A vacuum pump needs a relief valve that lets gas out when the pump warms up. You have the moving part. Heights are from the small end of the seat, where a 9.6 mm throat opens upward into a cone of 30 degrees to the axis, out to a 14 mm bore.

A 3 mm guide hole runs from 9.5 to 22.5 mm below. Round its lower end a spring, 5.8 mm outside, pushes down with 0.6 N on a DIN 6799 2.3 clip, 0.6 mm thick, whose upper face lies 25.5 mm below when shut. Lift is 3 mm. Lifted, nothing may stand above 7.5 mm. Shut, nothing may reach below 32 mm.

The seal is a soft O-ring, 8 x 1.5 mm. Atmosphere presses from above against vacuum for weeks and must not crush it. Damp nitrogen passes through. 400 a year.

Weeks of atmosphere would wedge a soft ring ever deeper into the cone, so the poppet has to stop on metal. The head's edge is tapered from 11.7 to 12 mm at the seat's own angle, and lands when the ring is squeezed by 17%.

The ring sits in a groove of 8.2 mm diameter, 1.6 mm wide, under the head. A 9.3 mm lip below holds it against the outflowing gas, passes the 9.6 mm throat, and is low enough to stretch the ring over.

The seal line is about 10.5 mm across, so 0.6 N opens at 7 kPa.

The stem is 2.9 mm in the 3 mm guide, and ends 2 mm or so past the clip's groove. Above the guide it thickens to 4.5 mm for 7 mm.

I turn it in one piece from 304 bar, which stands the damp gas. The stem is slender, so it is turned a third at a time.

The part in FreeCAD (millimetres):

```python
"""Poppet, shut. The atmosphere wedges its soft ring into the cone until the head lands.

Z points up, from 4.5 mm below the small end of the seat (SEAT_Z)."""

from math import radians, tan
import FreeCAD as App
import Part
from FreeCAD import Vector

EDGE = 0.5
THROAT, SEAT_Z, SEAT_SLOPE = 9.6, 4.5, 30
POPPET_D = 12
POPPET_LAND = 11.7
POPPET_T = 2
POPPET_GROOVE, POPPET_LIP, POPPET_NECK = (8.2, 1.6), (9.3, 0.8), (4.5, 7)  # diameter and length of each
STEM_D, STEM_Z, STEM_CLIP_Z = 3, -23.5, -21
STEM_CLIP = (2.3, 6, 0.6)  # DIN 6799: groove, outside, thickness
POPPET_Z, POPPET_RIM_Z = (SEAT_Z + (d - THROAT) / 2 / tan(radians(SEAT_SLOPE)) for d in (POPPET_LAND, POPPET_D))


def section(*points):
    """A half section from radii and heights, to be revolved."""
    corners = [Vector(r, 0, z) for r, z in points]
    return Part.Face(Part.makePolygon(corners + corners[:1]))


lip = POPPET_Z - POPPET_GROOVE[1] - POPPET_LIP[1]
stem_r = (STEM_D - 0.1) / 2
top = POPPET_Z + POPPET_T

poppet = section(
    (0, STEM_Z),
    (stem_r, STEM_Z),
    (stem_r, STEM_CLIP_Z - STEM_CLIP[2]),
    (STEM_CLIP[0] / 2, STEM_CLIP_Z - STEM_CLIP[2]),
    (STEM_CLIP[0] / 2, STEM_CLIP_Z + 0.05),
    (stem_r, STEM_CLIP_Z + 0.05),
    (stem_r, lip - POPPET_NECK[1]),
    (POPPET_NECK[0] / 2, lip - POPPET_NECK[1]),
    (POPPET_NECK[0] / 2, lip),
    (POPPET_LIP[0] / 2, lip),  # the ring is stretched over it
    (POPPET_LIP[0] / 2, lip + POPPET_LIP[1]),
    (POPPET_GROOVE[0] / 2, lip + POPPET_LIP[1]),
    (POPPET_GROOVE[0] / 2, POPPET_Z),
    (POPPET_LAND / 2, POPPET_Z),
    (POPPET_D / 2, POPPET_RIM_Z),
    (POPPET_D / 2, top - EDGE),
    (POPPET_D / 2 - EDGE, top),
    (0, top),
).revolve(Vector(0, 0, 0), Vector(0, 0, 1), 360)

result = poppet
Part.show(result)
```
